This gear raises a toy loader's arm and should also stop it at both ends.

Datum: the arm's pivot, a 4 mm shaft; x along the lower link, z outward from the link's outer face, y square to both and pointing down.
- Lower link: 13 mm wide, 2.66 mm thick, with a 5.5 mm slot from x = 8 to 22 and a 3.2 mm hole at x = 28. The gear turns with it.
- Pinion: 15 teeth, module 0.8, shift +0.2, 40 mm straight below the pivot, z = 0 to 7.5.
- Upper link: same section and plane, parallel, pivoted 50 mm above.
- Mast: 24 mm wide, centred on the pivot, inner face at z = 12.84.
- Stops: 42.5° below level and 25.5° above.
- Torque: 1.2 N m in use, 2.2 N m when the drive slips at a stop.
- 30,000 a year.

At 40 mm and module 0.8 the pair has 100 teeth, so this gear has 85. At 2.2 N m they carry 2.2 / 0.034 = 65 N; over 6 mm of face that is about 32 MPa, roughly half of what acetal stands. One moulding can then include the drive peg and both stops.

The lowered upper link comes within 30.4 mm of the pivot, inside the gear's rim. Three pads therefore hold the gear 1 mm off the links. A 5.4 mm peg in the slot and a bolt at x = 28 carry the torque; the peg alone would see about 6.5 MPa in shear.

A lug on the back catches the upper link's edge at the bottom. Another near the rim reaches 2.5 mm past the mast's face and meets its side at the top. Its long side follows the rim, 37° off the push; 2.2 / 0.0277 = 79 N, 7.2 mm above the rim's face, bends it at about 22 MPa, a third of what acetal stands.

The web is 1.8 mm with six ribs. The hub fills the gap to the mast but for 0.2 mm.

CAD program (CadQuery, mm):

```python
"""Lift gear. Three pads hold it off the lower link, which runs along +x; a peg in the link's slot and a bolt carry the torque.
With the arm down the upper link lands on the lug on its back; with the arm up the lug on its rim meets the upright."""

import math
import cadquery as cq

DRAFT = 1.0
LEAST_DRAFT = 0.6
PLAY = 0.1
CLEAR = 3.2
SHAFT_D = 4
LINK_T = 2.66
BAR_W = 24
BAR_T = 7
POST_Y = 33.5
POST_IN = POST_Y - BAR_T / 2
BACKLASH = 0.05


def polar(r, degrees):
    return r * math.cos(math.radians(degrees)), r * math.sin(math.radians(degrees))


LINK_RISE = 50
LINK_W = 13
LINK_DROP = 42.5
LIFT_RANGE = 68
SPACER_L = 29
SLOT_H = 5.5
LINK_HOLES = (28, 41)
LINK_OUT = SPACER_L / 2 + LINK_T
LIFT_MODULE = 0.8
LIFT_GEAR_Z = 85
LIFT_GEAR_T = 6
LIFT_PEG = 19.3
LIFT_GEAR_GAP, LIFT_GEAR_RIB, STOP_T, STOP_L, STOP_R = 1, 64, 2.8, 12, 30.8  # the gear stands clear of the upper link


def level(z, x=0, y=0):
    return cq.Workplane("XY", origin=(x, y, z))


def boss(x, d, z0, z1, taper=DRAFT):
    """A round boss, d across at z0 and narrowing toward z1."""
    high = abs(z1 - z0)
    top = d / 2 - high * math.tan(math.radians(taper))
    way = cq.Vector(0, 0, 1 if z1 > z0 else -1)
    return cq.Workplane(obj=cq.Solid.makeCone(d / 2, top, high, cq.Vector(x, 0, z0), way))


def gear_outline(plane, module, teeth, shift):
    """Involute teeth of 20 degrees, the first on +x."""
    angle, pitch = math.radians(20), module * teeth / 2
    base, tip, root = pitch * math.cos(angle), pitch + module * (1 + shift), pitch - module * (1.25 - shift)
    thick = module * (math.pi / 2 + 2 * shift * math.tan(angle)) - BACKLASH

    def involute(a):
        return math.tan(a) - a

    def half(r):
        return math.degrees(thick / 2 / pitch + involute(angle) - involute(math.acos(base / r)))

    middle = root + (tip - root) * 0.45
    sketch = plane.moveTo(*polar(root, -half(root)))
    for k in range(teeth):
        at, after = 360 * k / teeth, 360 * (k + 1) / teeth
        sketch = (
            sketch.threePointArc(polar(middle, at - half(middle)), polar(tip, at - half(tip)))
            .lineTo(*polar(tip, at + half(tip)))
            .threePointArc(polar(middle, at + half(middle)), polar(root, at + half(root)))
            .lineTo(*polar(root, after - half(root)))
        )
    return sketch.close()


LIFT_GEAR_HUB, LIFT_GEAR_SEAT = POST_IN - LINK_OUT - 2 * PLAY, 5.8
STOP_REACH = POST_IN - LINK_OUT + 2.5

back, face, rim = LIFT_GEAR_GAP, LIFT_GEAR_GAP + LIFT_GEAR_T, LIFT_MODULE * LIFT_GEAR_Z / 2 - 3
web, landing = back + 1.8, LINK_W / 2 - LINK_RISE * math.cos(math.radians(LINK_DROP))
meets = -math.degrees(math.acos((BAR_W / 2 + STOP_T / 2) / STOP_R))
raised = LIFT_RANGE - LINK_DROP - 180

# Toothed rim, web and ribs
part = gear_outline(level(back), LIFT_MODULE, LIFT_GEAR_Z, -0.2).extrude(LIFT_GEAR_T)
part = part.cut(boss(0, 2 * rim, face, web))
for k in range(3):
    rib = (
        level(web)
        .transformed(rotate=(0, 0, LIFT_GEAR_RIB + 60 * k))
        .rect(2 * rim + 1, 1.3)
        .extrude(2.8, taper=DRAFT)
    )
    part = part.union(rib)

# Hub, bolt seat, pads and peg
part = part.union(boss(0, 9, web, LIFT_GEAR_HUB))
part = part.union(boss(LINK_HOLES[0], 7, web, LIFT_GEAR_SEAT))
for x, d in ((0, 12), (LIFT_PEG, 8), (LINK_HOLES[0], 7)):
    part = part.union(boss(x, d, back, 0))
part = part.union(level(0, LIFT_PEG).circle((SLOT_H - PLAY) / 2).extrude(0.3 - LINK_T))

# Lug on the back, for the upper link
lug = (
    level(back, 0, landing + STOP_T / 2)
    .rect(STOP_L, STOP_T)
    .extrude(0.3 - LINK_T - back)
    .edges("|Z")
    .fillet(0.6)
)
part = part.union(lug)

# Lug on the rim, for the upright
span = STOP_L / STOP_R
toward = raised + meets + math.degrees(span / 2)
stop_w = STOP_T + 0.2
stop = (
    level(web, *polar(STOP_R * math.cos(span / 2), toward))
    .slot2D(2 * STOP_R * math.sin(span / 2) + stop_w, stop_w, toward + 90)
    .extrude(STOP_REACH - web, taper=LEAST_DRAFT)
)
part = part.union(stop)

# Holes for the peg's screw, the bolt and the shaft
part = part.cut(level(-LINK_T, LIFT_PEG).circle(2.6 / 2).extrude(LINK_T + back))
part = part.cut(level(0, LINK_HOLES[0]).circle(CLEAR / 2).extrude(face))
mouth = SHAFT_D + PLAY + 2 * LIFT_GEAR_HUB * math.tan(math.radians(LEAST_DRAFT))
part = part.cut(boss(0, mouth, LIFT_GEAR_HUB, 0, LEAST_DRAFT))

result = part
```
